The undriven wheel of a 12 kg rail trolley turns on a fixed 10 mm axle and takes up to 80 N. From the wheel's mid-plane, two 10 × 19 × 5 mm bearings have their outer faces at 14 mm on each side, and two tyres, 54 mm in bore and 6 mm wide, have theirs at 18.5 mm. The side plates are recessed to 19 mm, except for a 20 mm boss round the axle that comes in to 16.5 mm; the yearly need is 20.

Both tyres and both bearings must share one axis, so I make the wheel in one piece, turned from 6061-T6 bar. Both rims and one bearing seat come from the first chucking, the second seat from soft jaws.

The rims are 54 mm across and 6 mm wide, only where the tyres sit. Between them the body drops to a 28 mm waist, which takes out most of the metal and still leaves 4.5 mm round the bearings.

Inside, a 16.5 mm bore forms shoulders 9 mm from the middle. The outer rings seat there, with 23 mm between bearing centres to resist rocking. The last 2.5 mm at each end opens to 23 mm, because the plates' bosses reach inside the wheel's width. That leaves 1.5 mm round them and 0.5 mm endwise.

The part in CadQuery (millimetres):

```python
"""Idler."""

import cadquery as cq

LEAD_IN = 0.4
BEARING_PRESS = 0.01
SMALL_BEARING = (10, 19, 5)
SEAT_SHOULDER = 16.5
IDLER_D = 60
WHEEL_W = 37
HUB_W = 32
RIM_W = 6
TYRE_T = 3
WHEEL_SPIGOT = 23
BEARING_X = 14


def half_section(steps):
    """Half the section of a round piece about z, from (diameter, z) corners."""
    return cq.Workplane("XZ").polyline([(d / 2, z) for d, z in steps]).close()


def turned(outside, inside):
    """A turned piece from its outer and its inner (diameter, z) corners, both listed upward."""
    return half_section([*outside, *inside[::-1]]).revolve(360, (0, 0, 0), (0, 1, 0))


def rim_d(wheel_d):
    return wheel_d - 2 * TYRE_T


def wheel_bore():
    d, shoulder, end = SMALL_BEARING[1] - BEARING_PRESS, BEARING_X - SMALL_BEARING[2], HUB_W / 2
    half = [(SEAT_SHOULDER, shoulder), (d, shoulder), (d, end - LEAD_IN), (d + 2 * LEAD_IN, end), (WHEEL_SPIGOT, end), (WHEEL_SPIGOT, WHEEL_W / 2)]
    return [(d, -z) for d, z in half[::-1]] + half


def idler_profile():
    edge, rim, waist = WHEEL_W / 2, rim_d(IDLER_D), 28
    return ([(rim, -edge), (rim, RIM_W - edge), (waist, RIM_W - edge), (waist, edge - RIM_W), (rim, edge - RIM_W), (rim, edge)], wheel_bore())


result = turned(*idler_profile())
```
